Under the rear deck of a rail trolley, two lengthwise members carry a 35 kg petrol generator and part of the control console's stand; 40 are needed a year. Each fits between two cross tubes, 40 mm high, whose facing sides are 715 mm apart, and its top must support a 2 mm deck flush with theirs. Measured from the rear end, the generator's rubber mounts stand on the deck at 110 and 476 mm, each with a blind M8 thread 16 mm deep, reached only from below. An M8 through-bolt for the stand passes at 42 mm. Bumps put 260 N on each mount, and someone leaning on the console pulls the stand's bolt up with 1.3 kN. The place is damp.

The member must match 40 mm cross tubes and take bolts from below, so I use the same 304 box tube, 40 × 40 × 2, sawn to 715 mm. At the front mount the bending moment is 213 N × 239 mm = 51 N·m, about 21 MPa with the holes taken out. The stand's pull gives 1,300 N × 42 × 673/715 = 51 N·m at its own bolt, about 20 MPa.

The two kinds of bolt need different holes. The generator's screws clamp only the top wall and the deck. Each has a 9 mm hole in the top wall and a 16 mm hole below it, through which the screw's 13 mm head passes. The stand's bolt runs through both walls, and its preload would squash a 2 mm tube. Its hole is therefore 12.2 mm, to take a 12 mm steel sleeve that carries the clamping force.

All holes are drilled through a template after the frame is welded, so that welding distortion doesn't move them.

CAD program (CadQuery, mm):

```python
"""Bearer. x is the trolley's: the rear end is at x = -880 and the front end at x = -165. z points up from the tube's middle."""

import cadquery as cq

TUBE = (40, 2, 4)
BAR = TUBE[0]
CLEAR = {3: 3.4, 4: 4.5, 5: 5.5, 6: 6.6, 8: 9, 10: 11}  # ISO 273 clearance holes
ACCESS = {5: 11, 8: 16}
CRUSH_D = {8: 12, 10: 20}
WELD_PLAY = 0.2
FRAME_X = (-920, 970)
REAR_X = FRAME_X[0] + BAR / 2
BAY_X = -145
BEARER_Y = 160
GENERATOR_X = -587
GENERATOR_FOOT_X = 183
STAND_BOLTS = ((REAR_X, 210), (-838, BEARER_Y))
SIDES = (-1, 1)


def box_tube(stock, start, end):
    side, wall, radius = stock
    section = cq.Workplane("YZ", origin=(start, 0, 0))
    outer = section.rect(side, side).extrude(end - start).edges("|X").fillet(radius)
    bore = (
        section.rect(side - 2 * wall, side - 2 * wall)
        .extrude(end - start)
        .edges("|X")
        .fillet(radius - wall)
    )
    return outer.cut(bore)


bolts = [(STAND_BOLTS[1][0], 0)]
screws = [(GENERATOR_X + s * GENERATOR_FOOT_X, 0) for s in SIDES]

top = cq.Workplane("XY", origin=(0, 0, BAR / 2))
bottom = cq.Workplane("XY", origin=(0, 0, -BAR / 2))

result = (
    box_tube(TUBE, FRAME_X[0] + BAR, BAY_X - BAR / 2)
    .cut(top.pushPoints(bolts).circle((CRUSH_D[8] + WELD_PLAY) / 2).extrude(-BAR))
    .cut(top.pushPoints(screws).circle(CLEAR[8] / 2).extrude(-TUBE[1]))
    .cut(bottom.pushPoints(screws).circle(ACCESS[8] / 2).extrude(TUBE[1]))
)
```
